Two folding blades swing on a propeller hub, and this plate closes it from above. It keeps the blades on their pivots and ties the pivots' tops together.

Take the tops of the hub's posts as z 0, with the rotor axis in the middle. The centre post is 5.6 mm across. The pivot posts, 3.1 mm, stand 6.5 mm either side of it. The blades' round eyes have a radius of 3.5 mm and lie just below z 0. The hub beneath is 20.2 mm long and 7.2 mm wide with round ends. An M1.6 countersunk screw with a 3.0 mm head goes into the centre, and 1.4 mm ones with 2.6 mm heads into the pivots.

At 9,500 rpm each blade pulls outward with roughly 10 N and lifts with 0.2 N. When the craft is folded, another arm passes at z 1.7. Quantity: 800,000 a year, four per craft.

Height is the tight limit: the passing arm leaves 1.7 mm, so the plate is 1.5 mm thick and the screw heads must be sunk. The countersinks leave 0.9 mm of plastic under the centre head and 1 mm under the outer ones, enough to clamp on.

The plan repeats the hub's, 20.2 x 7.2 mm with round ends. That covers the blades' eyes and gives the rotor one outline. Since the plate rests on the posts and not on the eyes, tight screws don't pinch the blades. It holds both pivot posts at their tops, so the blades' pull doesn't bend them as free stubs.

It is moulded in ABS, stiff enough over 6.5 mm spans. The upper edge has a 0.3 mm bevel. The gate sits on the underside, between the centre post and the blades' sweep.

CAD program (OpenSCAD, mm):

```openscad
// Hub plate. The tops of the hub's posts, z 0 in the brief, lie at z 20.6 here.

$fn = 96;

GAP = 0.1;
HUB_W = 7.2;
PIVOT_R = 6.5;
HUB_Z = [20.6, 22.1];  // upper plate, its top
PIVOT_SCREW = [1.4, 2.6];  // thread, countersunk head
CENTRE_SCREW = [1.6, 3.0];
CORNER_R = HUB_W / 2 - 0.01;
eps = 0.01;

low = HUB_Z[0];
top = HUB_Z[1];

// A rounded corner of the plate, drawn in through levels (height, inset).
module corner() {
    rotate_extrude()
        polygon([
            [0, low],
            [CORNER_R, low],
            [CORNER_R - 0.03, top - 0.3],
            [CORNER_R - 0.3, top],
            [0, top]
        ]);
}

module plate() {
    x = PIVOT_R + HUB_W / 2 - CORNER_R;
    y = HUB_W / 2 - CORNER_R;
    hull()
        for (sx = [-1, 1], sy = [-1, 1])
            translate([sx * x, sy * y, 0])
                corner();
}

// A clearance hole with a 90 degree countersink at the top.
module screw_hole(screw) {
    d = screw[0];
    head = screw[1];
    rotate_extrude()
        polygon([
            [0, low - eps],
            [d / 2 + GAP, low - eps],
            [d / 2 + GAP, top - (head - d) / 2 + GAP],
            [head / 2 + eps, top + eps],
            [0, top + eps]
        ]);
}

difference() {
    plate();
    screw_hole(CENTRE_SCREW);
    for (side = [-1, 1])
        translate([side * PIVOT_R, 0, 0])
            screw_hole(PIVOT_SCREW);
}
```
